- Soft covering for the steel deck round a measuring machine's rotary table. Keys, styli and gears with a film of oil get laid on it.
- Datum: bay's front left corner, x right, y back, in mm.
- Walls rise at x = 512 and y = 552. The deck's flat ends at x = 507.5 and y = 548, then bends down.
- Front left corner cut from (0, 155) to (155, 0). A control pocket takes x = 213 to 469, back to y = 81.
- Table 300 across turns about (295, 315).
- A fixed steel pad, 80 x 72, rises through at (151, 174), long side parallel to the cut corner.
- A calibration stand sits on the mat. Its two M6 thumb screws, at (381, 488.5) and (381, 539.5), reach 10 below its underside. The nuts they enter end 6 below the deck's top.
- 40 a year.

Tools and ruby-tipped styli need a soft surface that oil doesn't swell, so the mat is nitrile rubber. It is cut from flat sheet without a die, because 40 a year would not pay for one, and glued down.

The thumb screws limit the thickness. They reach 10 mm below the stand and must fill nuts that end 6 mm below the deck, which leaves 4 mm at most. I take 3 mm. A 5 mm mat would leave the last millimetre of each nut empty.

At the two walls the mat stops 0.5 mm short. It thereby runs 3.5 to 4 mm past the deck's flat and covers the groove at the bends, where small screws would collect.

The table's opening is 306 mm, so the turning rim keeps 3 mm from the rubber. The pad has 1 mm on every side. Two 6.6 mm holes pass the thumb screws.

The model, in FreeCAD:

```python
"""Deck mat."""

import math
import FreeCAD as App
import Part
from FreeCAD import Vector

BAY_X, BAY_Y = 512, 552  # the two walls of the work bay
CORNER = 155  # cut corner at the table
SHEET = 2
DECK_Z, MAT = 892, 3
POCKET_X, POCKET_W, POCKET_Z, POCKET_SLOPE = 341, 256, 750, 60
PAD_W = 80
PAD_D = 72
AXIS_X, AXIS_Y = 295, 315
TABLE_D = 300
TABLE_HOLE_RADII = (76, 101.5, 127)
TABLE_THREAD = 6
STAND_X = 372
STAND_Y = 514
STAND_STEP = 18
CLEARANCE = {3: 3.4, 4: 4.5, 5: 5.5, 6: 6.6, 8: 9, 10: 11, 12: 13.5, 16: 17.5}


def pair(apart, middle=0):
    return middle - apart / 2, middle + apart / 2


PAD_AT = App.Placement(Vector(151, 174, 0), App.Rotation(Vector(0, 0, 1), -45))
PARKING_HOLES = [
    Vector(STAND_X + STAND_STEP / 2, y, 0)
    for y in pair(TABLE_HOLE_RADII[-1] - TABLE_HOLE_RADII[0], STAND_Y)
]


def disc(d, height, at):
    return Part.makeCylinder(d / 2, height, at)


def slab(w, h, height, r, at):
    """A rectangle with round corners, extruded."""
    box = Part.makeBox(w, h, height, Vector(-w / 2, -h / 2, 0))
    upright = [e for e in box.Edges if abs(e.CenterOfMass.z - height / 2) < 1e-6]
    return box.makeFillet(r, upright).transformed(at.toMatrix())


def deck_outline(inset, side, back):
    left, right = pair(POCKET_W, POCKET_X)
    notch = round((DECK_Z - SHEET - POCKET_Z) / math.tan(math.radians(POCKET_SLOPE)))
    cut = CORNER + inset / 2
    return [(inset, cut), (cut, inset), (left, inset), (left, notch), (right, notch), (right, inset), (side, inset), (side, back), (inset, back)]


def deck_openings(height):
    return [
        disc(TABLE_D + 6, height, Vector(AXIS_X, AXIS_Y, 0)),
        slab(PAD_W + 2, PAD_D + 2, height, 2, PAD_AT),
    ]


points = [Vector(x, y, 0) for x, y in deck_outline(3, BAY_X - 0.5, BAY_Y - 0.5)]
mat = Part.Face(Part.makePolygon(points + points[:1])).extrude(Vector(0, 0, MAT))
holes = [disc(CLEARANCE[TABLE_THREAD], MAT, at) for at in PARKING_HOLES]
for opening in deck_openings(MAT) + holes:
    mat = mat.cut(opening)

result = mat
Part.show(result)
```
